- Holds one battery pack on a drone's deck and comes off with it for charging.
- Datum: middle of the box's footprint on the deck; x points away from the hub's centre.
- Pack: 95 x 160 x 40 mm, 1.25 kg, with a 1 mm guard sheet below. It needs 5 mm to swell.
- Foam strips under the pack push it up with 110 N. Screw heads on the deck are 2.2 mm high.
- Leads leave toward the hub's centre, 34 mm above the deck.
- Deck: 2 mm thick, with two slots at y = ±72, from x = 44.2 to 51.7 and 16 mm long, and M4 lock nuts at (0, ±91). Screws there run in metal sleeves of 9 mm diameter, with a 13 mm flange on top that holds the box down; its underside is 10.5 mm above the deck.
- Units beside it begin at x = -52.
- If one screw is lost, the box must stay on.
- 200 a year, outdoors.

A hood that is open below keeps rain off the pack and uses the deck as its floor. I print it in PA12: a mould for this size would not pay at 200 a year, and powder supports the wide roof.

The box is 100 x 166 x 50 mm with 1.6 mm walls. Inside, 8.4 mm stay free under the pack. Less the guard sheet and the screw heads, 5.2 mm are left for swelling.

Two toes on the outer side drop through the deck's slots and hook 2.5 mm under their edge. The box is then swung down onto its two screws. With the toes along one side and a screw at each end, one screw can be lost and the box still can't swing up.

The end ears have 9.5 mm holes for the sleeves and start 0.5 mm above the deck, so the screws clamp metal and not nylon. A notch 20 mm wide and 42 mm high, open below, lets the box come down over the leads.

The part in CadQuery (millimetres):

```python
"""Battery box. Open below; the pack stays in it. Its toes are hooked under the deck, and it is swung down onto two captive screws, either of which then holds it alone.
The leads leave through the notch in its inner side."""

import cadquery as cq

UP = (True, True, False)
SIDES = (1, -1)
LEAD_IN = 0.5
PRINT_PLAY = 0.5
PLATE_T = 2
BOX = (100, 166, 50)
BOX_CORNER = 2.5
BOX_WALL, BOX_EAR, BOX_BOLT_Y, BOX_NOTCH = 1.6, (16, 16, 10.5), 91, (20, 42)
EAR_LIFT = 0.5
EAR_SLEEVE_D = 9
TOE_Y = 72
TOE_W = 12
TOE_T = 3
TOE_REACH = 2.8
TOE_RIB_H = 16
TOE_PLAY = 0.3
TOE_X = BOX[0] / 2 - BOX_WALL + TOE_T  # their outer face, from the middle of the box

w, length, h = BOX
inside, under = w / 2 - BOX_WALL, -PLATE_T - TOE_PLAY

box = cq.Workplane("XY").box(w, length, h, centered=UP).edges("|Z or >Z").fillet(BOX_CORNER)

ears = (
    cq.Workplane("XY", origin=(0, 0, EAR_LIFT))
    .box(BOX_EAR[0], length + 2 * BOX_EAR[1], BOX_EAR[2] - EAR_LIFT, centered=UP)
    .edges("|Z")
    .fillet(BOX_CORNER)
)
box = box.union(ears)

for side in SIDES:
    toe = (
        cq.Workplane("XZ", origin=(0, side * TOE_Y, 0))
        .polyline([
            (inside, TOE_RIB_H),
            (inside, under - TOE_T + LEAD_IN),
            (inside + LEAD_IN, under - TOE_T),
            (TOE_X, under - TOE_T),
            (TOE_X + TOE_REACH, under - TOE_T / 2),
            (TOE_X + TOE_REACH, under),
            (TOE_X, under),
            (TOE_X, TOE_RIB_H / 2),
            (w / 2, TOE_RIB_H),
        ])
        .close()
        .extrude(TOE_W / 2, both=True)
    )
    box = box.union(toe)

cavity = (
    cq.Workplane("XY")
    .box(w - 2 * BOX_WALL, length - 2 * BOX_WALL, h - BOX_WALL, centered=UP)
    .edges("|Z")
    .fillet(BOX_CORNER - BOX_WALL)
)
notch = (
    cq.Workplane("YZ", origin=(-w / 2, 0, 0))
    .rect(BOX_NOTCH[0], 2 * BOX_NOTCH[1])
    .extrude(BOX_WALL)
    .edges("|X")
    .fillet(BOX_CORNER)
)
bolt_holes = (
    cq.Workplane("XY")
    .pushPoints([(0, side * BOX_BOLT_Y) for side in SIDES])
    .circle((EAR_SLEEVE_D + PRINT_PLAY) / 2)
    .extrude(h)
)

result = box.cut(cavity).cut(notch).cut(bolt_holes)
```
